Design the frame of a sample tray that stands on a gas chromatograph and carries a turning arm; from the arm's axis, with x toward the instrument and heights from its top, three M4 holes lie at (184.5, −91.5), (180, 137) and (259, 15) mm, the instrument's side is at x 134.5, and nothing may rest beyond x 284.5. The frame holds two flanged bearings (28 mm across, 7 wide) centred 29 and 68.5 mm up, a NEMA 17 motor at x 86.2 with its belt 8 mm up, a 309 mm deck 35.5 mm up with a 7.6 mm drain spout down through the frame at (−64, 111), and below that a 104 × 76 mm circuit board and a bottom plate. The arm can tilt the bearings with 7.5 N m and strike a stop at radius 34.5 mm with 10 N m, by a post that ends 45.5 mm up; condensate drips at radius 149.5 mm, and 3,000 are needed a year.

The frame must hold two bearings in line, reach three scattered holes and keep water off the motor and board. At 3,000 a year one die can join disc, housing, bearing tower and legs, so it is die-cast in aluminium A380, then machined and powder coated. Walls are mostly 3 mm, and eight ribs stiffen the disc round the tower.

Both bearing seats are one straight 27.98 mm bore, so the 28 mm bearings press in on one line. They sit 39.5 mm apart, and each takes 7.5 N m / 0.0395 m = 190 N. Cast solid, the tower would be 36.5 mm of metal among 3 mm walls, and would shrink porous at the seats. So the die cores it from below, 27 mm across and tapering to 25.5 mm, which leaves a cast wall just under 5 mm thick, with 0.5 to 1.2 mm a side to bore.

The stop is a wall 25 mm long, 4 mm thick and 15 mm high. It sees 10 N m / 0.0345 m = 290 N, and at most 290 N × 15 mm / 67 mm³ = 65 MPa at its root; A380 yields near 160 MPa.

The motor sits in a pocket with slotted holes, which let it slide to tension the belt. Kerbs 2.5 mm high, one round the motor and one inside the drip line, turn water away.

CAD program (build123d, mm):

```python
"""Base. The arm's axis is z, and x points toward the instrument, whose top is at z 9.5: take 9.5 off z for the brief's heights."""

import math
from build123d import *

DISC_R, DISC_Z, BASE_TOP, BASE_WALL, BASE_BOTTOM, LEG_BOTTOM = 154.5, 36.5, 45, 3, 2.5, 9.5
FRONT, BACK, STEP_X, WAIST_X = -115, 144, 133, 155
HOUSING = [(-15, BACK), (-85, BACK - 70), (-85, FRONT + 70), (-15, FRONT)]  # left end
LEGS = [(219, FRONT), (219, -108.5), (203, -108.5), (WAIST_X, -60), (WAIST_X, 104), (185, 134), (216, 136), (216, BACK)]
LEG_HOLLOW = [(STEP_X, -112), (198, -112), (198, -107.5), (152.5, -61.5), (152.5, 105.5), (185, 137.7), (198, 138), (198, 141), (STEP_X, 141)]
LEG_SLOPE = [(STEP_X, BASE_TOP), (211, 17), (220, 10)]
FAR_TIP = [(204, 19.5), (217, LEG_BOTTOM)]
MOUNTS, MOUNT_TOP, MOUNT_D = [(184.5, -91.5), (180, 137)], 30.5, 11.5  # M4 screws into the chromatograph
BEAM_Y, BEAM_END, BEAM_TOP, BEAM_RIB = (15, 30), 246, 24, [(WAIST_X - 6, 44.5), (217, 24)]
EYE, EYE_D, EYE_TOP = (259, 15), 15.5, 13.5
GUSSET = [(BEAM_END - 1, EYE_TOP), (BEAM_END - 1, 21), (259, 19), (261, EYE_TOP)]
TOWER_TOP, TOWER_D, TOWER_CORE = 80, 36.5, 27  # the core leaves 0.5 to 1.2 a side to bore
BEARING_SEAT = 27.98
POCKET, POCKET_Z, POCKET_FLOOR = (62, 128, -23, 23), 27, 4  # seat of the turn motor
SPINE_Y, SPINE_Z = (23.5, 27), 24  # the rib that carries the centre leg on across the housing
KERB_R, KERB_TOP = (137.5, 140), 47.5  # what drips through the deck's rim runs off outside it
STOP_R = (26, 51)
STOP_W = 4
STOP_ANGLE = -9
STOP_Z = (55, 60)
LABEL_X, LABEL_TOP = (26, 91.5), 14
PANEL_X, PANEL_TOP = (-5, 55), 32
PLATE_SCREWS = [(-5, FRONT + 5.5), (-79.5, FRONT + 80), (-79.5, BACK - 80), (-19, BACK - 11.8), (STEP_X - 12, BACK - 5.5), (STEP_X - 12, FRONT + 5.5)]
DECK_SCREWS = [(x, y) for x in (-33, 33) for y in (-33, 33)]
BOARD_AT = (66, 78, 33)
BOARD_HOLES = [(x, y) for x in (-47, 47) for y in (-33, 33)]
TURN_SENSOR, SENSOR_LEAD_HOLE, MOTOR_LEAD_HOLE = (33, 5), (0, 38), (POCKET[1] - 9.5, 0)
BASE_GROMMET = (12, 8)
GROMMET_WALL = 1.5
TIE_POST = (0, 54)
TIE_Z = 13
DRAIN = (-64, 111)
BELT_CENTRES = 86.2
NEMA17 = (42.3, 20, 31, 3, 4.5, 22)


def lean(height, draft):
    return abs(height) * math.tan(math.radians(draft))


def outline(points, inset=0, radius=0):
    with BuildSketch() as sketch:
        add(Face(Wire.make_polygon(points)))
        if radius:
            fillet(sketch.vertices(), radius)
        if inset:
            offset(amount=-inset, kind=Kind.INTERSECTION)
    return sketch.face()


def tapered(face, z0, z1, draft):
    """A flat shape extruded from z0 to z1, narrowing by the draft."""
    solid = Solid.extrude(Pos(0, 0, z0) * face, (0, 0, z1 - z0))
    return solid.draft(solid.faces().filter_by(Plane.XY, reverse=True), Plane((0, 0, z0), z_dir=(0, 0, z1 - z0)), draft) if draft else solid


def prism(points, z0, z1, draft=1):
    return tapered(outline(points), z0, z1, draft)


def pad(x0, x1, y0, y1, z0, z1, draft=1):
    return prism([(x0, y0), (x1, y0), (x1, y1), (x0, y1)], z0, z1, draft)


def slab(points, y0, y1):
    """An outline in x, z from y0 to y1."""
    return Solid.extrude(Face(Wire.make_polygon([(x, y0, z) for x, z in points])), (0, y1 - y0, 0))


def spun(points):
    """An outline in r, z turned about z."""
    return Solid.revolve(Face(Wire.make_polygon([(r, 0, z) for r, z in points])), 360, Axis.Z)


def boss(d, z0, z1, draft=1):
    return spun([(0, z0), (d / 2, z0), (d / 2 - lean(z1 - z0, draft), z1), (0, z1)])


def rod(d, z0, z1):
    return boss(d, z0, z1, 0)


def square(pitch):
    return [(x * pitch / 2, y * pitch / 2) for x in (-1, 1) for y in (-1, 1)]


def under_slope(drop=0):
    return slab([(-300, -30), (-300, BASE_TOP - drop), *[(x, z - drop) for x, z in LEG_SLOPE], (LEG_SLOPE[-1][0], -30)], -300, 300)


def far_tip():
    return slab([*FAR_TIP, (300, LEG_BOTTOM), (300, 60), (FAR_TIP[0][0], 60)], 120, 300)


def beam_hollow():
    return pad(WAIST_X + 3, BEAM_END - 2.5, BEAM_Y[0] + 2.3, BEAM_Y[1] - 2.3, LEG_BOTTOM, BEAM_TOP - 2.5, 3)


def grommet_seat(hole, low, top):
    """A recess from above that leaves the grommet's own thickness of a wall"""
    return boss(hole + 4.5, top, low + GROMMET_WALL, 5) + boss(hole + 0.2, low + GROMMET_WALL, low, 3)


def base_recesses():
    """What is sunk into the base from above: seats of the mounting screws and grommets, and the turn motor's pocket."""
    with BuildPart() as recesses:
        with Locations(EYE):
            add([boss(9.6, EYE_TOP, EYE_TOP - 1.2, 5), boss(5.8, EYE_TOP, LEG_BOTTOM, 5)])
        with Locations(MOUNTS):
            add(boss(9, MOUNT_TOP, MOUNT_TOP - 4, 3))
        with BuildSketch(Plane.XY.offset(POCKET_Z)):  # NEMA 17, on slots that tension the belt
            with Locations((BELT_CENTRES, 0)):
                SlotOverall(26, 23)
                with Locations(square(NEMA17[2])):
                    SlotOverall(7, 4)
        extrude(amount=-POCKET_FLOOR, taper=3)
        add(pad(*POCKET, KERB_TOP, POCKET_Z, 2))
        add([Pos(*MOTOR_LEAD_HOLE) * grommet_seat(BASE_GROMMET[0], POCKET_Z - POCKET_FLOOR, POCKET_Z), Pos(*SENSOR_LEAD_HOLE) * grommet_seat(BASE_GROMMET[0], BASE_TOP - BASE_WALL, BASE_TOP)])
    return recesses.solids()


def tapped_in_base():
    """Places, height of the boss's end, and depth of the M3 holes in the underside"""
    return [(PLATE_SCREWS, BASE_BOTTOM, 9), (board_screws(), BOARD_AT[2], 8), (DECK_SCREWS, DISC_Z + 1, 9)]


def board_screws():
    return [(BOARD_AT[0] + x, BOARD_AT[1] + y) for x, y in BOARD_HOLES]


machined = True

ceiling, housing = BASE_TOP - BASE_WALL, [*HOUSING, (STEP_X, FRONT), (STEP_X, BACK)]
dish = boss(2 * (DISC_R - BASE_WALL), DISC_Z, ceiling, 4)
x0, x1, y0, y1 = POCKET
with BuildPart() as base:
    add(boss(2 * DISC_R, DISC_Z, BASE_TOP, 2))
    fillet(base.edges().group_by(Axis.Z)[-1], 0.8)
    add(dish, mode=Mode.SUBTRACT)
    with BuildPart():  # housing and side legs
        add([prism(HOUSING + LEGS, BASE_TOP, BASE_BOTTOM), pad(WAIST_X - 2, WAIST_X + 0.5, BEAM_Y[0] - 2, BEAM_Y[1] + 2, LEG_BOTTOM, BASE_TOP)])
        add(under_slope(), mode=Mode.INTERSECT)
        add([pad(STEP_X - 0.7, 230, -130, 160, 0, LEG_BOTTOM, 2), far_tip()], mode=Mode.SUBTRACT)
    add(tapered(outline(housing, BASE_WALL), BASE_BOTTOM, ceiling, 1.5), mode=Mode.SUBTRACT)
    add(prism(LEG_HOLLOW, LEG_BOTTOM, ceiling, 1.5) & (under_slope(BASE_WALL) + dish + boss(2 * (DISC_R - BASE_WALL), DISC_Z, LEG_BOTTOM, -4)), mode=Mode.SUBTRACT)
    # centre leg: a channel with a rib, and the eye
    add(pad(WAIST_X - 2, BEAM_END, *BEAM_Y, LEG_BOTTOM, BEAM_TOP, 1.5))
    add(pad(WAIST_X - 5, BEAM_END, BEAM_Y[1] - 3.8, BEAM_Y[1] - 0.4, BEAM_TOP, BASE_TOP, 1.5) & slab([*BEAM_RIB, (WAIST_X - 2, BEAM_TOP), (WAIST_X - 2, ceiling), (BEAM_RIB[0][0], ceiling)], 0, 50))
    left = HOUSING[1][0] + 2
    add(pad(left, WAIST_X - 1, *SPINE_Y, ceiling, LEG_BOTTOM) & slab([(left, ceiling), (left, SPINE_Z), (x1, SPINE_Z), (WAIST_X - 5, LEG_BOTTOM), (WAIST_X, LEG_BOTTOM), (WAIST_X, ceiling)], 0, 50))
    add(pad(BEAM_END - 1, EYE[0] + 2, EYE[1] + 1, EYE[1] + 9, LEG_BOTTOM, EYE_TOP, 3))
    add(pad(BEAM_END - 1, 270, EYE[1] + 5, EYE[1] + 7.7, EYE_TOP, BEAM_TOP, 2) & slab(GUSSET, 0, 50))
    add(Pos(*EYE) * boss(EYE_D, LEG_BOTTOM, EYE_TOP, 3))
    with Locations(MOUNTS):
        add([boss(MOUNT_D, MOUNT_TOP - 6, LEG_BOTTOM, 1.3), boss(MOUNT_D, MOUNT_TOP - 6, MOUNT_TOP, 2)])
        add(boss(6.6, LEG_BOTTOM, MOUNT_TOP - 4, 2.4), mode=Mode.SUBTRACT)
    with PolarLocations(0, 8, 22.5):  # ribs
        add(pad(TOWER_D / 2 - 2, DISC_R - 2, -1.3, 1.3, ceiling, DISC_Z + 0.5, 3))
    add([boss(TOWER_D, BASE_TOP, TOWER_TOP), boss(TOWER_D, ceiling, DISC_Z, 2)])
    add(Rot(0, 0, STOP_ANGLE) * pad(*STOP_R, -STOP_W / 2, STOP_W / 2, BASE_TOP, STOP_Z[1], 1.3))
    add(pad(x0 - BASE_WALL, x1 + BASE_WALL, y0 - BASE_WALL, y1 + BASE_WALL, ceiling, POCKET_Z - POCKET_FLOOR, 1.5))
    add(spun([(KERB_R[0], BASE_TOP), (KERB_R[1], BASE_TOP), (KERB_R[1] - 0.3, KERB_TOP), (KERB_R[0] + 0.3, KERB_TOP)]))
    add(pad(x0 - 2.3, x1 + 2.3, y0 - 2.3, y1 + 2.3, BASE_TOP, KERB_TOP, 5))  # kerb round the motor
    add(Pos(*TIE_POST) * boss(7, ceiling, TIE_Z - 3, 0.7))  # the harness is tied to it
    for places, low, _ in tapped_in_base():
        with Locations(places):
            add(boss(7, ceiling, low, 0.7))
    add([beam_hollow(), *base_recesses(), Pos(*DRAIN) * boss(10, ceiling, BASE_TOP, 5)], mode=Mode.SUBTRACT)
    add(boss(TOWER_CORE, DISC_Z, TOWER_TOP), mode=Mode.SUBTRACT)  # cored from below, as a solid tower would shrink porous at the bearings
    add(slab([(PANEL_X[0] - 2.5, 0), (PANEL_X[1] + 2.5, 0), (PANEL_X[1] + 0.7, PANEL_TOP + 1), (PANEL_X[0] - 0.7, PANEL_TOP + 1)], BACK - 6, BACK + 1), mode=Mode.SUBTRACT)
    add(slab([(15, 0), (22.5, 0), (21.8, 12), (15.7, 12)], FRONT - 1, FRONT + 6), mode=Mode.SUBTRACT)  # air inlet
    add(pad(*LABEL_X, FRONT - 2, FRONT + 1.3, BASE_BOTTOM, LABEL_TOP), mode=Mode.SUBTRACT)  # recess for the rating label
    if machined:
        add([rod(BEARING_SEAT, DISC_Z, TOWER_TOP), Pos(*TURN_SENSOR) * rod(2.5, ceiling, BASE_TOP)], mode=Mode.SUBTRACT)
        add([Pos(*p) * rod(3, low, low + deep) for places, low, deep in tapped_in_base() for p in places], mode=Mode.SUBTRACT)

result = base.part
```
